- Holds the window through which an operator sees the switch blades inside a sealed tank of dry air.
- Datum: the window's axis and the outer face of the tank's front wall. The wall is 2.5 mm stainless steel 304 with a 76.2 mm hole.
- Toughened glass, 67.5 mm in diameter, lies from 3 to 13 mm in front of the datum, over a 56 × 3 mm O-ring.
- A shading tube with an M70 × 2 thread screws in from the front and presses on the glass.
- Room: a plate stands 22.5 mm behind the datum, and a 20 mm boss has its axis 74 mm away.
- Gas: 0.02 MPa above atmosphere, and 0.16 MPa before the tank's relief opens. The tank is never refilled.
- The room outside is damp and unheated.
- 900 a year.

The port has to join the wall gas-tight for life and still let the glass be fitted from the front. It is turned from hollow bar in 304, like the wall, so it can be welded in. A 76 mm spigot centres it in the hole, and an 82 mm shoulder rests on the wall and sets its depth.

The O-ring lies in a rebate 2.3 mm deep, so its 3 mm section is squeezed by 0.7 mm. The rebate is open toward the gas, which pushes the ring outward against the 62 mm wall. The glass seats on the metal ledge round the rebate, so tightening the tube can't crush the ring further.

At 0.16 MPa the glass pushes on the tube with 0.16 × π/4 × 62² = 480 N, which 13 mm of M70 thread takes easily. The thread's core is about 68 mm, so the 67.5 mm glass passes through it. A 71 mm relief behind the thread gives the threading tool its run-out.

CAD program (OpenSCAD, mm):

```openscad
// Sight port.

$fn = 180;

// Revolves a half section of (diameter, z) about z.
module turn(points)
    rotate_extrude()
        polygon([for (p = points) [p[0] / 2, p[1]]]);

// The gas presses the O-ring outward into its rebate; the glass seats on the ledge round it.
module sight_port()
    turn([
        [50, -5], [75, -5], [76, -4.5], [76, 0], [82, 0], [82, 25.5], [81, 26], [70, 26],
        [70, 13], [71, 13], [71, 9], [68, 9], [68, 3], [62, 3], [62, 0.7], [50, 0.7]
    ]);

sight_port();
```
